Fixed blades between two rows of a turbopump's rotor must turn the gas back and pass it downward. Taking the rim's seat as zero, the seat is a flat ring from 101 to 104.95 mm radius; another ring, with a 210 mm bore round the rim, closes on it at 12 mm with 60 kN. The rotor is one piece and already in place: its neck is 75 mm across, its blades reach 100 mm radius below −1.5 mm and above 13.5 mm, and the blades above stand at 60° at 42 mm radius and 30° at the tip, top edge leading; seen from above, the rotor turns clockwise. The gases are inert or hydrogen, and 800 complete rows are needed a year.

Since the rotor can't be taken apart, each row is split into two halves that slide in from opposite sides. That makes 1,600 pieces a year, milled from 6061 plate.

Each half has ten blades, 1.5 mm thick, that lean against the rotor's, from 60° at the root to 30° outside. They start half a pitch from the split, so none is cut. An outer rim from 101 to 104.9 mm radius is clamped, and an inner rim from 39 to 42 mm ties the free ends together and clears the neck by 1.5 mm. Both rims are the full 12 mm high, which keeps 1.5 mm to the rotor above and below. The clamp presses the outer rim with under 30 MPa. Each half stops 0.05 mm short of the split plane so that the two never jam.

CAD program (CadQuery, mm):

```python
"""Upper stator."""

from math import radians, sin, tan
import cadquery as cq

PLAY = 0.05
INLET_R = 101
BLADES = {"lower": (75, 4.5, 36, 25, 20, 1.2), "middle": (68, 7, 32, 45, 30, 1.5), "upper": (42, 12, 20, 60, 30, 1.5)}
RIM_R = 105
RIB_W = 3


def blade_sections(kind, lean):
    """A blade's sections just beyond root and tip, as x and four corners (y, z); its top edge leans toward lean * Y."""
    root_r, height, _, *angles, thick = BLADES[kind]
    for x, angle in zip((root_r - 2, INLET_R + 1), angles):
        run, half = lean * height / 2 / tan(radians(angle)), thick / 2 / sin(radians(angle))
        yield x, [(-run - half, 0), (-run + half, 0), (run + half, height), (run - half, height)]


def blade(kind, lean):
    (root_x, root), (tip_x, tip) = blade_sections(kind, lean)
    return (
        cq.Workplane("YZ")
        .workplane(offset=root_x)
        .polyline(root)
        .close()
        .workplane(offset=tip_x - root_x)
        .polyline(tip)
        .close()
        .loft(ruled=True)
    )


def stator_rims(root_r, height):
    outer = cq.Workplane("XY").circle(RIM_R - 2 * PLAY).circle(INLET_R).extrude(height)
    inner = cq.Workplane("XY").circle(root_r).circle(root_r - RIB_W).extrude(height)
    half_space = (
        cq.Workplane("XY")
        .box(2 * RIM_R, RIM_R, height, centered=(True, False, False))
        .translate((0, PLAY, 0))
    )
    return outer.union(inner).intersect(half_space)


kind = "upper"

root_r, height, count = BLADES[kind][:3]
stator = stator_rims(root_r, height)
vane = blade(kind, 1)
for i in range(count // 2):
    stator = stator.union(vane.rotate((0, 0, 0), (0, 0, 1), (2 * i + 1) * 180 / count))

result = stator
```
